Two telescopic braces prop a studio easel from behind. This is the lower half of one: it hinges on the base, and the upper bar slides along its back and is clamped there.

All distances are from the lower end.
- Hinge leaf, 22 mm wide, on the front face: 3 mm screws at 19.5 and 30.5 mm on the centreline.
- Clamp: an M6 bolt with a 6.3 mm square neck, put in from the front at 258 mm and tightened behind by a knob with 1.5 N m, or 1,250 N.
- A stop block on the back, held by 3 mm screws at 39.2 and 57.2 mm.
- The upper bar is 30 mm wide and 16 mm thick. Its lower end moves between 68 and 153 mm.
- Thrust along the brace is up to 190 N.
- Yearly need: 6,000.

Because the two bars lie face to face, the thrust bends them as well as pressing on them. I match the upper bar with 30 × 16 mm beech. At the bolt hole 23.4 mm of width is left, and 190 N acting 16 mm off centre gives 3,040 / (23.4 × 16² / 6) = 3.0 MPa.

The bar is 296 mm long, so 38 mm of wood remains beyond the bolt's axis. A square seat, 6.6 mm wide and 4 mm deep in the front face, keeps the bolt from turning while the knob is tightened from behind. No second hand or spanner is needed.

The hinge pilots are 11 mm deep from the front, the stop's 13 mm deep from the back. Both stay inside the 16 mm thickness, so no screw breaks through into the sliding face. The bar is planed with 2 mm rounded edges, crosscut, then routed and drilled in a jig.

The model, in FreeCAD:

```python
"""Lower brace."""

from math import sqrt
import FreeCAD as App
import Part
from FreeCAD import Vector

BOARD = 16
EASE = 2
BOLT_HOLE = 6.6
NECK_SEAT = 4
NECK_R = 1.5
SMALL_PILOT = 2.1
SHORT_PILOT = 11
BOARD_PILOT = 13
FOOT_H = 44
CASTER_H = 58
RAIL_W = 60
BASE_RAILS = [(56, FOOT_H - BOARD / 2), (442, BOARD / 2)]  # y, and height over the foot's underside
UPRIGHT_W = 60
UPRIGHT_Y = 132
BACK_RAIL_Y = UPRIGHT_Y + (UPRIGHT_W - BOARD) / 2
UPPER_RAIL_Z = 736
BRACE_W = 30
LOWER_BRACE_L = 296
UPPER_BRACE_L = 604
BRACE_BOLT = 258
BRACE_TRAVEL = 85
BRACE_STOP_L = 40
BRACE_STOP_PITCH = 18
KNUCKLE = 2.5
STRAP_HOLES = [(0, 17), (0, 28)]
HINGE_OUT = 1  # a hinge's pin lies so far from the board's edge
STRAP_PIN = (BASE_RAILS[1][0] + RAIL_W / 2 - HINGE_OUT, CASTER_H + BOARD + KNUCKLE)
BUTT_PIN = (BACK_RAIL_Y + BOARD / 2 + HINGE_OUT, UPPER_RAIL_Z + RAIL_W / 2 + KNUCKLE)
BRACE_RUN, BRACE_RISE, BRACE_STEP = STRAP_PIN[0] - BUTT_PIN[0], BUTT_PIN[1] - STRAP_PIN[1], KNUCKLE + BOARD - HINGE_OUT
BRACE_SPAN = sqrt(BRACE_RUN**2 + BRACE_RISE**2 - BRACE_STEP**2)
BRACE_STOP_Z = BRACE_SPAN - UPPER_BRACE_L - BRACE_TRAVEL - BRACE_STOP_L / 2

X, Y, Z = Vector(1, 0, 0), Vector(0, 1, 0), Vector(0, 0, 1)


def pair(pitch):
    return (-pitch / 2, pitch / 2)


def edges_along(shape, axis):
    return [e for e in shape.Edges if abs(e.tangentAt(e.FirstParameter).dot(axis)) > 0.999]


def bolt_seat(body, place):
    """Cuts a bolt hole with a square seat for the bolt's neck."""
    corner = place - (X + Z) * (BOLT_HOLE / 2)
    seat = Part.makeBox(BOLT_HOLE, NECK_SEAT, BOLT_HOLE, corner)
    seat = seat.makeFillet(NECK_R, edges_along(seat, Y))
    hole = Part.makeCylinder(BOLT_HOLE / 2, 2 * BOARD, place, Y)
    return body.cut(hole).cut(seat)


def brace_bar(length):
    bar = Part.makeBox(BRACE_W, BOARD, length, Vector(-BRACE_W / 2, -BOARD / 2, 0))
    return bar.makeFillet(EASE, edges_along(bar, Z))


brace = bolt_seat(brace_bar(LOWER_BRACE_L), Vector(0, -BOARD / 2, BRACE_BOLT))
for x, z in STRAP_HOLES:
    brace = brace.cut(
        Part.makeCylinder(SMALL_PILOT / 2, SHORT_PILOT, Vector(x, -BOARD / 2, KNUCKLE + z), Y)
    )
for z in pair(BRACE_STOP_PITCH):
    brace = brace.cut(
        Part.makeCylinder(SMALL_PILOT / 2, BOARD_PILOT, Vector(0, BOARD / 2, BRACE_STOP_Z + z), -Y)
    )

result = brace
Part.show(result)
```
